Fifty times a year we need the pivot for the wrist of a small belt-driven arm. From its head end, it passes through two 698 bearings (bore 8) in a 20 mm wide forearm head, with a spacer between them, and then through a 26 mm wide plastic bracket with an 8.03 bore that must turn with it. The whole 46 mm stack has to be clamped by one M5 screw with an 11.8 flange, put in from the bracket's end, and prints and bearings may come out a little short. The bearings' middles are at 3 and 17, and the belt on the bracket pulls at 37.5, with up to 84 N from both strands together. Only the bearings' inner rings, 11.5 across, may be touched.

The belt pulls 20.5 mm beyond the second bearing, which bends the shaft there by 84 x 20.5 = 1,720 N mm. An 8 mm round has a section modulus of 50 mm³, so the stress is 34 MPa, far below what 303 stainless takes. I choose 303 because it turns and taps well and needs no coating.

The diameter is 7.99, a sliding fit in bearings and bracket. A collar 11 across and 1 thick bears on the first inner ring only. The far end stops 1.2 short of the 46 mm stack, so the screw's flange still lands on the bracket and not on the shaft when the parts come out thin. The M5 thread is 9 deep in a 12 mm hole, well away from the section that bends most. A 10 mm stub stands in front of the collar.

CAD program (CadQuery, mm):

```python
"""Wrist shaft."""

import math
import cadquery as cq

GAP = 1  # between hubs, and between a hub and a cheek
TRACK = 7
RIM = 1
M5 = 5
SMALL_BEARING = (8, 19, 6, 11.5)  # 698
SHAFT_D = SMALL_BEARING[0]
SHAFT_PLAY = 0.01
TURRET_W, CHEEK_T = 80, 9.5
CHEEK_Y = TURRET_W / 2 - CHEEK_T
CORE_D = 4.2
HAND_NECK = 5
RELAY_Y = CHEEK_Y - GAP  # outer faces of the shoulder's relay pulleys
OUTER_TRACK = RELAY_Y - RIM - TRACK / 2
INNER_TRACK = OUTER_TRACK - TRACK - RIM
FORE_Y = -OUTER_TRACK - TRACK / 2
WRIST_TRACK = INNER_TRACK - TRACK - RIM
HAND_PLATE_Y = WRIST_TRACK + TRACK / 2 + HAND_NECK
SHAFT_COLLAR_D, SHAFT_COLLAR_T, SHAFT_THREAD = 11, 1, 9
SHAFT_SHORT = 1.2  # so that the screw still clamps a stack whose bearings and prints all come out thin
WRIST_SHAFT = (HAND_PLATE_Y - FORE_Y, 11)
THREAD_MOUTH, SHAFT_DRILLED = 5.6, 12


def turned(*points):
    """A half section (radius, z), revolved about Z."""
    return cq.Workplane("XZ").polyline(points).close().revolve(360, (0, 0), (0, 1))


def shaft(stack, stub, collar_d=SHAFT_COLLAR_D, collar_t=SHAFT_COLLAR_T):
    """z = 0 is the collar's face; the M5 screw in the far end draws the stack against it."""
    r, collar, end, c = (SHAFT_D - SHAFT_PLAY) / 2, collar_d / 2, stack - SHAFT_SHORT, 0.3
    drilled, core, mouth = end - SHAFT_DRILLED, CORE_D / 2, THREAD_MOUTH / 2
    return turned((0, -stub), (r - c, -stub), (r, c - stub), (r, -collar_t), (collar, -collar_t), (collar, 0), (r, 0),
                  (r, end - 0.5), (r - 0.5, end), (mouth, end), (M5 / 2, end - mouth + M5 / 2), (M5 / 2, end - SHAFT_THREAD),
                  (core, end - SHAFT_THREAD), (core, drilled), (0, drilled - core / math.tan(math.radians(70))))


result = shaft(*WRIST_SHAFT)
```
